- Closes the battery bay in the underside of a robot vacuum. Owners open it with a screwdriver.
- Datum: floor under the robot's centre, mm. The underside is at z 14.
- Opening in the chassis: x −59.2 to −2.8, y −108.2 to −23.4, with a seat at z 18.2.
- At the x −59 edge the chassis floor is 2 thick, with two slots above it, 10.8 wide, at y −97 and −54.5.
- Opposite are two bosses for 2.9 mm screws at (−8, −89) and (−8, −41), with faces at z 18.2.
- A caster housing of radius 24.2 round (0, −115.8) cuts into one corner.
- The 320 g battery rests on the door at z 16.2. Setting the robot down hard gives 20 g, or 63 N.
- Splashes from wet floors; 100,000 a year.

Four screws would hold the door, but two are quicker for the owner. So one edge hooks in with two tongues, and the other takes the screws. The door goes in tilted, slides home and swings shut.

The battery's middle is at (−35.4, −60.5), nearest the tongue at y −54.5, which takes about 27 N of the 63 N. A tongue 10 mm wide and 1.9 thick, loaded at its full 3.2 mm length, then sees about 14 MPa, little for ABS. But it springs from the rim, and there the same load would give about 34 MPa over 10 mm of a rim 1.4 mm thick, too near the 40 MPa or so at which ABS yields. So the rim is 2.4 mm thick behind each tongue, which brings this down to about 14 MPa. Each tongue laps 3 mm over the chassis floor.

The plate is 2.2 mm thick, so its inner face is at z 16.2, where the battery rests. A rim, 1.4 mm thick except behind the tongues, rises to the seat on three sides and stiffens it. The screw bosses reach the same height, and the heads sink into 6 mm recesses clear of the floor. The corner is cut to a radius of 24.5 mm, just free of the caster housing. With a screw at y −89 this would leave only 0.5 mm of wall beside its recess, too thin to mould reliably. So that screw is at y −88, which leaves 1.4 mm. The chassis' designer is asked to move its boss by the same 1 mm, from y −89 to −88; without that the screw won't line up.

It is injection moulded, gated at the tip of a tongue, where the mark is hidden.

The part in FreeCAD (millimetres):

```python
"""Battery door."""

import math
import FreeCAD as App
import Part
from FreeCAD import Vector

DRAFT = 0.6
SCREW = {"pilot": 2.3, "clear": 3.2, "boss": 6.2}  # thread-forming 2.9
UNDER_Z = 14
FLOOR_Z = 16
DOOR, DOOR_SCREWS = (-59, -3, -108, -23.8), [(-8, -88), (-8, -41)]
DOOR_T = 2.2
DOOR_TONGUES, TONGUE_W, TONGUE_L, TONGUE_TOP = (-97, -54.5), 10, 3.2, 17.9
CASTER_Y = -115.8
CASTER_WELL_R = 22.5


def lean(height, draft=DRAFT):
    return abs(height) * math.tan(math.radians(draft))


def rect(x0, x1, y0, y1, z):
    return Part.makePolygon([Vector(x0, y0, z), Vector(x1, y0, z), Vector(x1, y1, z), Vector(x0, y1, z), Vector(x0, y0, z)])


def block(x0, x1, y0, y1, z0, z1):
    """A block that has its true size at z0 and narrows by the draft toward z1."""
    d = lean(z1 - z0)
    return Part.makeLoft([rect(x0, x1, y0, y1, z0), rect(x0 + d, x1 - d, y0 + d, y1 - d, z1)], True, True)


def box(x0, x1, y0, y1, z0, z1):
    return Part.makeBox(x1 - x0, y1 - y0, z1 - z0, Vector(x0, y0, z0))


def post(x, y, d, z0, z1):
    """A drafted round post, d across at z0."""
    return Part.makeCone(d / 2, d / 2 - lean(z1 - z0), abs(z1 - z0), Vector(x, y, z0), Vector(0, 0, z1 - z0))


def boss(x, y, d, z0, z1):
    """A drafted round post, d across at its tip z1."""
    return post(x, y, d + 2 * lean(z1 - z0), z0, z1)


def pin(x, y, d, z0, z1):
    return Part.makeCylinder(d / 2, z1 - z0, Vector(x, y, z0))


door = block(*DOOR, 18.2, UNDER_Z)
door = door.cut(block(DOOR[0] + 1.4, DOOR[1] - 1.4, DOOR[2] + 1.4, DOOR[3] + 1, 18.2, UNDER_Z + DOOR_T))
door = door.multiFuse([box(DOOR[0] - TONGUE_L, DOOR[0] + 1, y - TONGUE_W / 2, y + TONGUE_W / 2, FLOOR_Z, TONGUE_TOP) for y in DOOR_TONGUES]).removeSplitter()  # hook over the chassis floor
door = door.multiFuse([block(DOOR[0] + 0.5, DOOR[0] + 2.4, y - TONGUE_W / 2, y + TONGUE_W / 2, 15, 18.2) for y in DOOR_TONGUES]).removeSplitter()  # thicken the rim behind the tongues
door = door.multiFuse([boss(x, y, 8.8, 15, 18.2) for x, y in DOOR_SCREWS]).removeSplitter()
door = door.cut(post(0, CASTER_Y, 2 * CASTER_WELL_R + 4, 13, 19))
for x, y in DOOR_SCREWS:
    door = door.cut(pin(x, y, 6, 13, 16.6))
    door = door.cut(pin(x, y, SCREW["clear"], 13, 19))

result = door.removeSplitter()
Part.show(result)
```
